- Covers the computer at the front of a quadcopter, on top of a flat deck. Positions in mm from the aircraft's middle, nose toward -y, heights from the deck's top.
- The deck ends at y = -130.5 with 4.5 mm corners. It is 69 wide, and 79 from y = -65.5 to -103.5.
- M3 screws with 5.7 mm heads go down into posts at (±26, -118.5), (±35, -100.5) and (±35, -68.5).
- The computer, 56 × 65, is centred at y = -74 below an opening in the deck. Its leads arch up to 7.3 above the deck.
- A memory card comes out behind the cover, so the deck must stay free behind y = -44.
- The computer gives off 4 W.
- Loads: only a hand's grip.
- 200 a year; mass counts.

With only a hand's grip to bear, this can be a thin shell. PA12 sintered from powder needs no mould, and the part is printed top face down for the best skin where it is seen.

Walls and roof are 1.6 mm. The cover is 10 high, which leaves 8.4 inside and about 1 mm over the leads. It follows the deck's edge and ends at y = -46, clear of the card.

A screw through a bare roof would pull it down, so a pillar of 8.8 mm stands round each of the six screws and bears on the deck. Counterbores 7 deep sink the heads and leave 3 mm of nylon under them, which keeps the screws short. Seven slots of 32 × 2.4 over the computer let its heat out. The top edge has a 0.6 chamfer.

The model, in FreeCAD:

```python
"""Head cover."""

import math
import FreeCAD as App
import Part
from FreeCAD import Vector

HEAD_H = 10
M3_CLEAR = 3.3
INSIDE_R = 1.6  # rounds all corners of the outline, as on the deck
BODY_HALF_L, BODY_HALF_W, CORNER = 130.5, 34.5, 4.5
SHOULDER, SHOULDER_FROM, SHOULDER_TO = 5, 65.5, 103.5  # it widens over each arm
HEAD_END_Y, HEAD_WALL = -46, 1.6
END_SCREW_X, END_SCREW_Y = 26, 118.5
ARM_Y = 84.5
ARM_SCREW_X = 35
ARM_SCREW_DY = 16
BOARD_Y = -74


def pair(x, y):
    return [(-x, y), (x, y)]


def four(x, y, about=0):
    return pair(x, about - y) + pair(x, about + y)


def at(points, z):
    return [Vector(x, y, z) for x, y in points]


END_SCREWS = four(END_SCREW_X, END_SCREW_Y)
ARM_SCREWS = four(ARM_SCREW_X, ARM_SCREW_DY, -ARM_Y) + four(ARM_SCREW_X, ARM_SCREW_DY, ARM_Y)
HEAD_SCREWS = END_SCREWS[:2] + ARM_SCREWS[:4]


def mirrored(half):
    """A closed outline from its right half, which runs toward +y."""
    return half + [(-x, y) for x, y in reversed(half)]


def body_outline(inset, end):
    """The fuselage in plan, drawn in by inset, and cut square at y = end."""
    lean = inset * math.tan(math.radians(22.5))
    w, wide, l = BODY_HALF_W - inset, BODY_HALF_W + SHOULDER - inset, BODY_HALF_L - inset
    rear = [(w, SHOULDER_FROM - SHOULDER + lean), (wide, SHOULDER_FROM + lean), (wide, SHOULDER_TO - lean), (w, SHOULDER_TO + SHOULDER - lean),
            (w, BODY_HALF_L - CORNER - lean), (BODY_HALF_W - CORNER - lean, l)]
    front = [(x, -y) for x, y in reversed(rear)]
    return mirrored(front + [(w, end - inset)])


def prism(outline, height):
    points = at(outline, 0)
    return Part.Face(Part.makePolygon(points + points[:1])).extrude(Vector(0, 0, height))


def slot(y, length, width, z, height):
    """A round-ended slot along x, centred on x = 0."""
    r = width / 2
    x = length / 2 - r
    wire = Part.Wire([
        Part.LineSegment(Vector(-x, y - r, z), Vector(x, y - r, z)).toShape(),
        Part.Arc(Vector(x, y - r, z), Vector(x + r, y, z), Vector(x, y + r, z)).toShape(),
        Part.LineSegment(Vector(x, y + r, z), Vector(-x, y + r, z)).toShape(),
        Part.Arc(Vector(-x, y + r, z), Vector(-x - r, y, z), Vector(-x, y - r, z)).toShape(),
    ])
    return Part.Face(wire).extrude(Vector(0, 0, height))


head = prism(body_outline(0, HEAD_END_Y), HEAD_H)
head = head.makeFillet(INSIDE_R, [e for e in head.Edges if abs(e.CenterOfMass.z - HEAD_H / 2) < 0.01])
head = head.makeChamfer(0.6, [e for e in head.Edges if e.CenterOfMass.z > HEAD_H - 0.01])

inside = prism(body_outline(HEAD_WALL, HEAD_END_Y), HEAD_H - HEAD_WALL)
for p in at(HEAD_SCREWS, 0):
    inside = inside.cut(Part.makeCylinder(4.4, HEAD_H, p))
head = head.cut(inside)

for p in at(HEAD_SCREWS, 0):
    head = head.cut(Part.makeCylinder(M3_CLEAR / 2 + 0.1, HEAD_H, p))
for p in at(HEAD_SCREWS, 3):
    head = head.cut(Part.makeCylinder(3.2, HEAD_H - 3, p))

for i in range(7):  # vents over the computer
    head = head.cut(slot(BOARD_Y - 8 + 6 * (i - 3), 32, 2.4, HEAD_H - HEAD_WALL, HEAD_WALL))

result = head.removeSplitter()
Part.show(result)
```
